The adapter centres a chuck body on a lathe spindle. It also closes the body's rear and stops the plunger inside.
- Spindle: A2-6, ISO 702-1; taper 106.375 mm at the flange, 7°7'30" a side, nose 14.25 mm long. Drive button 19.05 mm on the 133.4 mm circle, 30° from the nearest bolt.
- Six M12 bolts on the same circle, in three pairs 30° apart, clamp body and adapter to the flange.
- Body: recess 170 H6, 5 mm deep, with three M6 threads on 150 mm, midway within the bolt pairs, 13 mm deep.
- Plunger: lands on the front face between radii 56 and 67 mm with up to 34.7 kN, when the chuck closes without work.
- A nut of 69.6 mm diameter comes to 15.75 mm from the flange.
- The assembly must run true and in balance at 5,000 rpm.
- 2,400 a year.

Runout depends on two fits, the taper on the spindle and the 170 mm register in the body. Both are ground. The register is held to +0.012/0, so in an H6 recess it is between 0.012 mm tight and 0.025 mm loose.

At 17 mm thick the adapter is longer than the 14.25 mm nose, so the nose stays behind the front face. The taper runs right through and still leaves about 102 mm at the front, wide enough for the nut.

One button pocket is needed; three are made, 120° apart, for balance. They are 19.5 mm wide and 8.5 mm deep, which leaves 8.5 mm under the plunger's landing face. Three M6 screws, sunk from the rear, hold the adapter until the main bolts are fitted.

The plunger strikes the front face, so 42CrMo4 is hardened and then ground. A forged ring avoids boring out the centre.

The part in FreeCAD (millimetres):

```python
"""Spindle adapter. Origin: the middle of the face that lies on the spindle's flange."""

import math

import FreeCAD as App
import Part
from FreeCAD import Vector

JAW_ANGLES = (0, 120, 240)
SECTOR_ANGLES = (60, 180, 300)
RECESS_D = 170
BOLT_CIRCLE = 133.4
BOLT_HOLE = 13
BOLT_ANGLES = [a + side for a in SECTOR_ANGLES for side in (-15, 15)]
ADAPTER_T, ADAPTER_CHAMFER, TAPER_D, TAPER_ANGLE = 17, 1, 106.375, 7.125
BUTTON_D, BUTTON_DEPTH, BUTTON_ANGLES = 19.5, 8.5, [a + 15 for a in JAW_ANGLES]  # three pockets, for balance
ADAPTER_CIRCLE = 150
ADAPTER_HOLE, ADAPTER_CBORE, ADAPTER_CBORE_DEPTH = 6.6, 11, 7


def on_circle(d, angles):
    return [Vector(d / 2 * math.cos(math.radians(a)), d / 2 * math.sin(math.radians(a)), 0) for a in angles]


def taper_d(depth):
    return TAPER_D - 2 * depth * math.tan(math.radians(TAPER_ANGLE))


adapter = Part.makeCylinder(RECESS_D / 2, ADAPTER_T)
adapter = adapter.cut(Part.makeCone(TAPER_D / 2, taper_d(ADAPTER_T) / 2, ADAPTER_T))
adapter = adapter.makeChamfer(ADAPTER_CHAMFER, [e for e in adapter.Edges if isinstance(e.Curve, Part.Circle)])

holes = [Part.makeCylinder(BOLT_HOLE / 2, ADAPTER_T, p) for p in on_circle(BOLT_CIRCLE, BOLT_ANGLES)]
holes += [Part.makeCylinder(BUTTON_D / 2, BUTTON_DEPTH, p) for p in on_circle(BOLT_CIRCLE, BUTTON_ANGLES)]
for p in on_circle(ADAPTER_CIRCLE, SECTOR_ANGLES):
    holes.append(Part.makeCylinder(ADAPTER_HOLE / 2, ADAPTER_T, p))
    holes.append(Part.makeCylinder(ADAPTER_CBORE / 2, ADAPTER_CBORE_DEPTH, p))
for hole in holes:
    adapter = adapter.cut(hole)

result = adapter
Part.show(result)
```
